Keeps a 12 mm steel ball under a small robot, one at the front and one at the rear, so 40,000 a year. Heights are from the floor.
- The ball rolls in any direction and slides in its holder. Its load, under 1 N, is taken from above by other parts at height 12.
- The front ball must be free to rise 3 mm. When the robot is lifted, neither ball may fall out or drop more than 1 mm.
- The robot's underside is flat at height 14. A ring 12.3 across hangs 1.5 below it, round the ball's axis.
- Pilot holes for 2.6 mm screws lie 11.5 to each side of that axis.
- Mat folds of 2.5 mm pass underneath.
- Carpet fluff, and falls from 850 mm.

Steel sliding on plastic, dry and for years, points to acetal. It is moulded in one piece, with the core forming the ball's seat.

The seat has a radius of 6.25 mm, which leaves 0.25 mm round the ball. Below the ball's centre it follows the sphere and is cut off 3.4 mm above the floor. The mouth there is about 11.4 mm across, too small for the ball, which can drop only some 0.7 mm. A lower lip would hold it more tightly but would leave less room over folds.

Above the centre the bore is nearly straight, opening by 0.6 degrees a side, so the same cup lets the front ball rise 3 mm. The top of the bore fits over the ring on the robot, which centres it.

A 2 mm flange with two ears takes the screws. The wall is 1.6 mm all round.

CAD program (FreeCAD, mm):

```python
"""Ball cup."""

import math
import FreeCAD as App
import Part
from FreeCAD import Vector

BASE_Z = 14
WALL = 2
DRAFT = 1
CLEAR_D = 2.9
EAR_D = 7
BALL_D = 12
BALL_PLAY = 0.25
CUP_WALL = 1.6
CUP_LIP_Z = 3.4
CUP_SCREW_X = 11.5


def lean(height, draft=DRAFT):
    """How far a drafted wall leans over a height."""
    return height * math.tan(math.radians(draft))


def bowl(radius, draft=DRAFT):
    """A solid bowl from the lip to the base: a ball zone up to its centre, then a drafted wall."""
    lip = math.asin((CUP_LIP_Z - centre) / radius)
    low, middle = [
        Vector(radius * math.cos(a), 0, centre + radius * math.sin(a)) for a in (lip, lip / 2)
    ]
    equator = Vector(radius, 0, centre)
    arc = Part.Arc(low, middle, equator).toShape()
    sides = Part.makePolygon([
        equator,
        Vector(radius + lean(BASE_Z - centre, draft), 0, BASE_Z),
        Vector(0, 0, BASE_Z),
        Vector(0, 0, CUP_LIP_Z),
        low,
    ])
    profile = Part.Face(Part.Wire([arc] + sides.Edges))
    return profile.revolve(Vector(0, 0, 0), Vector(0, 0, 1), 360)


def slot(length, width, z, height):
    """An upright slot, with its length taken between the centres of its ends."""
    x, r = length / 2, width / 2
    outline = Part.Wire([
        Part.LineSegment(Vector(-x, -r, z), Vector(x, -r, z)).toShape(),
        Part.Arc(Vector(x, -r, z), Vector(x + r, 0, z), Vector(x, r, z)).toShape(),
        Part.LineSegment(Vector(x, r, z), Vector(-x, r, z)).toShape(),
        Part.Arc(Vector(-x, r, z), Vector(-x - r, 0, z), Vector(-x, -r, z)).toShape(),
    ])
    return Part.Face(outline).extrude(Vector(0, 0, height))


bore, centre = BALL_D / 2 + BALL_PLAY, BALL_D / 2
ears = [(-CUP_SCREW_X, 0), (CUP_SCREW_X, 0)]

cup = Part.makeCylinder(bore + CUP_WALL + 0.5, WALL, Vector(0, 0, BASE_Z - WALL))
cup = cup.fuse(slot(2 * CUP_SCREW_X, EAR_D, BASE_Z - WALL, WALL)).removeSplitter()
cup = cup.fuse(bowl(bore + CUP_WALL)).removeSplitter()
cup = cup.cut(bowl(bore, 0.6))
for x, y in ears:
    cup = cup.cut(Part.makeCylinder(CLEAR_D / 2, WALL, Vector(x, y, BASE_Z - WALL)))

result = cup.removeSplitter()
Part.show(result)
```
